A pinion slides on to a 42 mm keyed motor shaft and has to be held against the shaft's shoulder. We need the piece that a central screw pulls against the pinion's end.

Take the pinion's end face as datum. The shaft ends 2 mm inside it, and has an M12 thread 30 mm deep. The pinion's bore is 42 mm with a 0.5 mm chamfer, and its tooth roots lie on a 67.5 mm circle; the piece must stay inside them. The floor of the gear room is only 14 mm away from the datum, and nothing may touch it.

The gears are spur gears, so there is no steady thrust. Allow for 40 kN of screw tension. The room is filled with grease. Quantity: 200 a year.

With 14 mm to the floor, a socket head 12 mm high on top of a washer won't fit. The screw is therefore countersunk, and its head ends flush with the washer.

That sets the thickness. The cone for an M12 head runs from 27 mm down to 13.5 mm over a depth of 6.75 mm. Another 3.25 mm is left below it, which makes 10 mm and leaves 4 mm to the floor.

The outside is 54 mm: wide enough to bear on the pinion round its bore, and 6.75 mm inside the tooth roots. The bearing ring, from 43 to 53.4 mm, has about 750 mm² beside the keyway, so 40 kN presses it with 53 MPa. As the shaft stops 2 mm short, the washer pulls on the pinion and never bottoms on the shaft.

C45 bar, turned, drilled and countersunk, then blackened.

CAD program (OpenSCAD, mm):

```openscad
// Pinion washer.

$fn = 96;

// Outside and bore from the bottom up, as [radius, z]
outer = [[26, -10], [27, -9], [27, -0.3], [26.7, 0]];  // chamfers of 1 and 0.3
bore = [[6.75, 0], [6.75, -3.25], [13.5, -10]];        // from the top down, to close the section

rotate_extrude()
    polygon(concat(outer, bore));
```
